Inside a robot's body, a power board hangs upright behind a service opening, through which its fuses and plugs are reached. This part holds it. Zero is the underside of the body's top plate, at the part's rear face; y runs backward to the opening.
- Four M3 studs point down from the top plate at x ±32 and ±92, y −17. Their nuts go on from below.
- The board is 200 x 116 and its front face stands at y 8, on M3 pillars 8 long. Fixings: x −95, 0 and 95, at 13 and 119 below zero.
- Nothing may stand between board and opening.
- A plug may be pulled backward with 50 N, at worst at the board's lower edge, 124 down.
- Dry, indoor space. One per robot, 600 a year.

An angle does this job: a wall behind the pillars and a flange under the top plate. The flange is 26 deep and points away from the opening, so the board stays free from behind and the nuts can be reached from below.

The pull sets the thickness. 50 N at 124 mm gives 6,200 N mm at the flange. Through the four stud holes, the 210 wide sheet of 2 mm has a section modulus of 131 mm³, so the stress is 47 MPa. Aluminium 5052-H32 carries that several times over, bends well, and needs no coating in a dry space.

It is laser-cut and folded once, to an inside radius of 2. The wall is 130 high, which leaves 11 below the lower fixings. Six 4.2 holes take pressed M3 nuts, so the pillars screw in from behind with no spanner on the other side. The stud holes are 3.4.

The model, in FreeCAD:

```python
"""Board bracket. Hangs under the top plate, which is z = 0. It carries the power board on y = 0."""

import math

import FreeCAD as App
import Part
from FreeCAD import Vector

SIDES = (-1, 1)
CLEAR = {3: 3.4, 4: 4.5, 5: 5.5, 6: 6.6}  # clearance holes for metric threads
CLINCH_HOLE = {3: 4.2, 4: 5.4, 5: 6.4}  # for self-clinching nuts


def corners(x, y, middle=(0, 0)):
    return [(middle[0] + i * x, middle[1] + j * y) for i in SIDES for j in SIDES]


def mirrored(*spots):
    return [(side * x, y) for side in SIDES for x, y in spots]


PLATE = 2
TOP_Z = 367
BRACKET, BRACKET_Y, BRACKET_FLANGE = (210, 130), 210, 26  # hangs behind the vent, through which fuses and plugs are reached
BRACKET_STUDS = mirrored((32, BRACKET_Y - 17), (92, BRACKET_Y - 17))
POWER_BOARD_Z = 299
POWER_BOARD_HOLES = corners(95, 53) + [(0, -53), (0, 53)]


def moved_by(spots, offset_xy):
    return [(x + offset_xy[0], y + offset_xy[1]) for x, y in spots]


def bent(x, height, flange, t, r):
    """Section at x of a sheet t thick, with its outer faces on y = 0 and z = 0, bent to the inside radius r."""
    c = -(r + t)  # y and z of the bend's centre

    def on_bend(radius):
        return Vector(x, c + radius * math.sqrt(0.5), c + radius * math.sqrt(0.5))

    bottom_outer, bottom_inner = Vector(x, 0, -height), Vector(x, -t, -height)
    end_outer, end_inner = Vector(x, -flange, 0), Vector(x, -flange, -t)
    outer = Vector(x, 0, c), Vector(x, c, 0)
    inner = Vector(x, c, -t), Vector(x, -t, c)
    edges = [
        Part.LineSegment(bottom_outer, outer[0]),
        Part.Arc(outer[0], on_bend(r + t), outer[1]),
        Part.LineSegment(outer[1], end_outer),
        Part.LineSegment(end_outer, end_inner),
        Part.LineSegment(end_inner, inner[0]),
        Part.Arc(inner[0], on_bend(r), inner[1]),
        Part.LineSegment(inner[1], bottom_inner),
        Part.LineSegment(bottom_inner, bottom_outer),
    ]
    return Part.Face(Part.Wire([edge.toShape() for edge in edges]))


section = bent(-BRACKET[0] / 2, BRACKET[1], BRACKET_FLANGE, PLATE, PLATE)
bracket = section.extrude(Vector(BRACKET[0], 0, 0))

holes = [
    Part.makeCylinder(CLEAR[3] / 2, 3 * PLATE, Vector(x, y, -2 * PLATE))
    for x, y in moved_by(BRACKET_STUDS, (0, -BRACKET_Y))
]
# On the upright wall, with x as in the product and heights counted from the floor.
holes += [
    Part.makeCylinder(CLINCH_HOLE[3] / 2, 3 * PLATE, Vector(x, -2 * PLATE, z - (TOP_Z - PLATE)), Vector(0, 1, 0))
    for x, z in moved_by(POWER_BOARD_HOLES, (0, POWER_BOARD_Z))
]
bracket = bracket.cut(holes)

result = bracket
Part.show(result)
```
